- A battery's front panel has a display and four push keys. This part is what the finger presses; it passes the push to a small switch on the circuit board behind the panel.
- Distances run from the board's front face toward the user. The switch body ends at 3.5 mm. Its plain round stem, 3.5 mm in diameter, ends at 11 mm.
- The steel panel lies from 8 to 9.5 mm. Each key has a 7.2 mm hole, centred on its stem; the four stand in a column at 9 mm pitch.
- The switch needs 1.6 N, travels 0.25 mm and returns by itself.
- The board goes in from behind with its keys already on. Nobody should be able to pull a key out from the front.
- Dry shelter, 0 to 40 °C.
- 12,000 a year.

The cap has to hold on a smooth stem, move freely in the panel and stay captive. It is moulded in TPU, because the 3.3 mm bore stretches over the 3.5 mm stem. That is 0.2 / 3.3 = 6 % strain, which a rigid plastic would not bear for long.

The bore is 5 mm deep, so the cap's foot sits 6 mm above the board, 2.5 mm clear of the switch body. With 8 mm of length the top stands 4.5 mm proud of the panel, easy to find with a finger.

The 6 mm shank leaves 0.6 mm all round in the 7.2 mm hole, so a slightly misplaced board doesn't make the key rub. An 8 mm collar at the foot can't pass that hole. It rests 0.4 mm behind the panel, and 1 mm remains between neighbouring collars. The gate is on this collar, out of sight. The shank tapers by 0.75° to leave the mould, and its top edge is rounded by 1 mm.

The model, in FreeCAD:

```python
"""Key cap. Its foot is at z = 0, 6 mm above the board's front face; z points toward the user."""

import math

import FreeCAD as App
import Part
from FreeCAD import Vector

ROOT_R = 0.6
DRAFT = 1
COVER_T = 1.5  # thickness of the front panel
KEY_D = 6
KEY_PROUD = 4.5
KEY_R = 1
KEY_DRAFT = 0.75
KEY_GRIP = 5
KEY_PRESS = 0.2
KEY_COLLAR_D = 8
KEY_COLLAR_T = 1.6
TACT_H = 11
TACT_STEM = 3.5
DISPLAY_POST = 8
DISPLAY_Y = COVER_T + DISPLAY_POST


def drafted(r, h, angle):
    """A round boss that narrows upwards."""
    return Part.makeCone(r, r - h * math.tan(math.radians(angle)), h)


key_h = DISPLAY_Y + KEY_PROUD - TACT_H + KEY_GRIP
cap = drafted(KEY_D / 2, key_h, KEY_DRAFT)
cap = cap.makeFillet(KEY_R, [e for e in cap.Edges if e.CenterOfMass.z > key_h - 0.01])

# the collar can't pass the panel's hole
collar = drafted(KEY_COLLAR_D / 2, KEY_COLLAR_T, 2 * DRAFT)
cap = cap.fuse(collar).removeSplitter()
root = [
    e for e in cap.Edges
    if abs(e.CenterOfMass.z - KEY_COLLAR_T) < 0.01 and e.Curve.Radius < KEY_D / 2
]
cap = cap.makeFillet(ROOT_R, root)

cap = cap.cut(Part.makeCylinder((TACT_STEM - KEY_PRESS) / 2, KEY_GRIP))  # stretched over the stem

result = cap
Part.show(result)
```
